The body of a two-jaw lathe chuck guides two jaws and a sliding wedge, and is bolted to the spindle by six M12 bolts on 133.4 mm, at 60, 90, 120, 240, 270 and 300 degrees from the jaw line. Measured from the centre of its front face, it takes a cover 82.8 mm across and 6.2 mm thick, held by four M5 screws on 71 mm, at 60, 120, 240 and 300 degrees; jaws with 37 mm necks, rails 59 mm wide from 18 to 33 mm deep, a base 26 mm wide below them down to 35 mm, and 15 mm webs that reach 79 mm out at 35 mm deep and leave the wedge's space at 46 mm; a wedge 132 mm across, running between 30 and 86 mm deep, with a 60 mm nose 10 mm long; and a rear spigot 170 mm across and 5 mm high, held by three M6 screws on 150 mm, at 15, 135 and 255 degrees from jaw 2, anticlockwise as seen from the front. Each jaw tips on its rails with about 2.2 kN·m, in coolant and chips, at up to 5,000 rpm within a 260 mm swing; 600 are needed a year.

The jaws slide under load on the same piece that must stay tough around them. I use 42CrMo4 bar, tempered, and harden only the guideways by induction before grinding. Dies would not pay at 600 a year, so it is turned, milled and bored.

The outside is 210 mm, well inside the swing. The depth follows from the wedge's rear limit at 86 mm plus the 5 mm recess: 91 mm.

The guideways run straight across, so a T-cutter can pass through. They are 37 mm wide at the neck and 62 mm at the rails, under lips 18 mm thick. An 18 mm wide notch, 59 mm deep, clears the jaws' webs.

The 132 mm cavity cuts into the bolt holes, whose centres lie only 0.7 mm outside its wall. The holes are therefore drilled first, in solid metal.

Two M10 lifting holes sit opposite each other to keep the balance. Four M8 holes in the face take work stops.

The model, in build123d:

```python
"""Body."""

from math import cos, radians, sin, tan
from build123d import *

edge = 0.5  # broken edges
drill_point = 118
THREAD_PITCH = {4: 0.7, 5: 0.8, 6: 1, 8: 1.25, 10: 1.5, 12: 1.75}
TAP_DRILL = {4: 3.3, 5: 4.2, 6: 5, 8: 6.8, 10: 8.5, 12: 10.2}
CLEARANCE = {5: 5.5, 6: 6.6, 8: 9, 12: 13.5}
body_d, body_l, rim_chamfer = 210, 91, 2.5
ring_ds, ring_depth = (98.5, 163), 0.5  # V-grooves to line up the jaws by
mark_d, marks = 3, [(-92.5, -25), (92.5, 25), (88, 25)]  # one dimple at guideway 1, two at guideway 2
bolt_circle, bolt_angles = 133.4, (60, 90, 120, 240, 270, 300)  # A2-6
bolt_hole, bolt_cbore, bolt_cbore_depth = CLEARANCE[12], 20, 14
stop_circle, stop_angles, stop_m = 176, (60, 120, 240, 300), 8  # for work stops
eye_m, eye_z = 10, -43  # for a lifting eye
stop_tap, eye_tap, eye_sides = 16, 20, (1, -1)  # a second eye hole keeps the balance
way_w, tee_w, tee_top, tee_bottom, trough_w, trough_z = 37, 62, -18, -33, 30, -36  # guideways
lip_chamfer, mouth_x = 0.8, 102.2  # their edges under the lips and at the rim
throat_d, cavity_d, cavity_z = 61, 132, -30  # the bolt holes lie half open in the cavity's wall
notch_w, notch_x, notch_z = 18, 75, -59  # for the jaws' webs
recess_d, recess_depth = 170, 5  # register of an 8 inch power chuck
recess_z = recess_depth - body_l
cover_d = 83
cover_t = 6.2
cover_circle = 71
cover_angles = stop_angles
cover_m = 5
cover_tap = 7
jaw_end = 103
index_x, index_l, jaw_stroke = -30, 4, 3.7  # a line on the jaw travels between two on the body
adapter_circle, adapter_angles = 150, (15, 135, 255)
adapter_m = 6
adapter_tap = 12
MID = Align.CENTER
MAX = Align.MAX
DOWN = (MID, MID, MAX)


def on_circle(d, angles):
    return [(d / 2 * cos(radians(a)), d / 2 * sin(radians(a))) for a in angles]


def from_front(z, d, angles):
    return [Pos(x, y, z) for x, y in on_circle(d, angles)]


def from_behind(z, d, angles):
    return [place * Rot(180, 0, 0) for place in from_front(z, d, angles)]


def point_l(d):
    return d / 2 / tan(radians(drill_point / 2))


def pilot_l(m, depth):
    """How deep the tap drill goes for a thread of that depth."""
    return depth + 2 * THREAD_PITCH[m]


def turned(*profile):
    with BuildPart(mode=Mode.PRIVATE) as part:
        with BuildSketch(Plane.XZ):
            Polygon(*profile, align=None)
        revolve(axis=Axis.Z)
    return part.part


def drilled(d, depth):
    return turned((0, 0), (d / 2, 0), (d / 2, -depth), (0, -depth - point_l(d)))


def tapped(m, depth, drill_depth=None):
    """A blind tapped hole, with its countersink."""
    thread = turned((0, 0), (m / 2 + edge, 0), (m / 2, -edge), (m / 2, -depth), (0, -depth))
    return thread + drilled(TAP_DRILL[m], drill_depth or pilot_l(m, depth))


def scribed():
    """An index line, from its end along Y."""
    with BuildPart(mode=Mode.PRIVATE) as line:
        with BuildSketch(Plane.XZ):
            Polygon((-ring_depth, 0), (ring_depth, 0), (0, -ring_depth), align=None)
        extrude(amount=-2 * index_l)
        Cone(0, ring_depth, ring_depth, align=DOWN)
    return line.part


def both_sides(*half):
    """A section that is symmetric about its upright."""
    return [*half, *[(-u, v) for u, v in reversed(half)]]


stroke_lines = [(-jaw_end - index_x + travel, -way_w / 2 - index_l) for travel in (0, jaw_stroke)]

r, way, c = body_d / 2, way_w / 2, 2 * edge
with BuildPart() as body:
    add(turned((throat_d / 2, -cover_t), (cover_d / 2, -cover_t), (cover_d / 2, 0), (r - rim_chamfer, 0),
               (r, -rim_chamfer), (r, c - body_l), (r - c, -body_l), (recess_d / 2 + edge, -body_l),
               (recess_d / 2, edge - body_l), (recess_d / 2, recess_z), (cavity_d / 2 + edge, recess_z),
               (cavity_d / 2, recess_z + edge), (cavity_d / 2, cavity_z), (throat_d / 2, cavity_z)))
    for d in ring_ds:
        add(turned((d / 2 - ring_depth, 0), (d / 2 + ring_depth, 0), (d / 2, -ring_depth)), mode=Mode.SUBTRACT)
    with BuildSketch(Plane.YZ):  # both guideways, in one line
        Polygon(*both_sides((way + edge, 0), (way, -edge), (way, tee_top + lip_chamfer), (way + lip_chamfer, tee_top),
                            (tee_w / 2, tee_top), (tee_w / 2, tee_bottom), (trough_w / 2, tee_bottom),
                            (trough_w / 2, trough_z)), align=None)
    extrude(amount=r, both=True, mode=Mode.SUBTRACT)
    with BuildSketch():  # their mouths
        with PolarLocations(mouth_x, 2):
            Polygon((0, way), (0, -way), (r - mouth_x, mouth_x - r - way), (r - mouth_x, way + r - mouth_x), align=None)
    extrude(amount=tee_top, mode=Mode.SUBTRACT)
    with BuildSketch(Plane.XY.offset(notch_z)):
        SlotCenterToCenter(2 * notch_x, notch_w)
    extrude(amount=trough_z - notch_z, mode=Mode.SUBTRACT)
    with Locations(*on_circle(bolt_circle, bolt_angles)):
        CounterBoreHole(bolt_hole / 2, bolt_cbore / 2, bolt_cbore_depth)
        CounterSinkHole(bolt_hole / 2, bolt_cbore / 2 + edge, counter_sink_angle=90)
    with Locations(*marks):
        Cone(0, mark_d / 2, mark_d / 2, align=DOWN, mode=Mode.SUBTRACT)
    with Locations(*stroke_lines):
        add(scribed(), mode=Mode.SUBTRACT)
    with Locations(*on_circle(stop_circle, stop_angles)):
        add(tapped(stop_m, stop_tap), mode=Mode.SUBTRACT)
    with Locations(*from_front(-cover_t, cover_circle, cover_angles)):
        add(tapped(cover_m, cover_tap), mode=Mode.SUBTRACT)
    with Locations(*from_behind(recess_z, adapter_circle, adapter_angles)):
        add(tapped(adapter_m, adapter_tap), mode=Mode.SUBTRACT)
    with Locations(*[Pos(0, side * r, eye_z) * Rot(-side * 90, 0, 0) for side in eye_sides]):
        add(tapped(eye_m, eye_tap), mode=Mode.SUBTRACT)

result = body.part
```
